The fixed centre section of a small aircraft's wing ends in a thin trailing edge between two tail booms. Its upper and lower skins, 0.5 mm aluminium, run towards each other there and need something between them to be joined to.

- Distance between the skins' inner faces: 7.7 mm at the rear edge and 11.0 mm at 10 mm further forward. The lower skin is flat.
- The booms' inner sides are 1,710 mm apart.
- Over the middle 510 mm the upper skin rises into a hump over the fuselage, and only the lower skin runs on to the edge.
- The edge must stay straight when people lift the aircraft by it.
- Skins are joined over the whole length on both sides of the hump, and no fastener may show.
- Rain must not collect in the edge.
- 12 a year.

A solid wedge fills the space and gives both skins a flat to bond to, over about 590 mm at each end. Under the hump it is bonded to the lower skin alone, and runs through to stiffen that edge. Folding one skin over the other would leave a pocket for water and a wavy edge at 0.5 mm.

The strip is 10 mm deep. It is 7.5 mm high at the back and 10.7 mm at the front, which leaves 0.2 to 0.3 mm in all for adhesive on its two faces. Its lower face is flat like the lower skin, so the slope is all on top, about 18°.

It is 1,700 mm long and stops 5 mm short of each boom. The section is constant, so it is sawn to length from bevelled strip and needs no other machining. Like the skins, it is etched and primed before it is bonded. In 6061 it weighs about 0.4 kg. It also expands with the skins, which keeps heat from working on a bond that long.

CAD program (CadQuery, mm):

```python
"""Edge strip."""

import cadquery as cq

BOND = 0.1  # bond line between a skin and what it lies on
SPAN_Y = 4450
JOINT_Y = 975
ROOT_LE, ROOT_CHORD, TIP_LE, TIP_CHORD = 42, 1080, -52, 670
PANEL = SPAN_Y - JOINT_Y
SKIN_WALL = 0.5
FOIL_REAR = ((0.3, 0.15), (0.55, 0.15), (0.8, 0.073), (1, 0.0075))
ROOT_TE = ROOT_LE - ROOT_CHORD
SKIN_TE = ROOT_TE + 2
INSET = SKIN_WALL + BOND


def bezier(points, t):
    while len(points) > 1:
        points = [a + (b - a) * t for a, b in zip(points, points[1:])]
    return points[0]


def leading_edge(y):
    return ROOT_LE + (TIP_LE - ROOT_LE) * y / PANEL


def chord(y):
    return ROOT_CHORD + (TIP_CHORD - ROOT_CHORD) * y / PANEL


def foil_part(part):
    """Where the rear curve of the aerofoil passes that part of the chord: its parameter."""
    t = 0.5
    for _ in range(40):
        t += part - bezier([a for a, _ in FOIL_REAR], t)
    return t


def foil_top(x, y):
    """Height of the upper skin over the underside, behind the crest."""
    return chord(y) * bezier([h for _, h in FOIL_REAR], foil_part((leading_edge(y) - x) / chord(y)))


EDGE_STRIP, EDGE_STRIP_HALF = 10, 850  # a wedge closes the trailing edge between the booms


def edge_strip_section():
    """About its lower rear edge."""
    return [(0, 0), (EDGE_STRIP, 0), *((x, round(foil_top(SKIN_TE + x, 0) - 2 * INSET - BOND, 1)) for x in (EDGE_STRIP, 0))]


def make_edge_strip():
    return cq.Workplane("XZ").polyline(edge_strip_section()).close().extrude(EDGE_STRIP_HALF, both=True)


result = make_edge_strip()
```
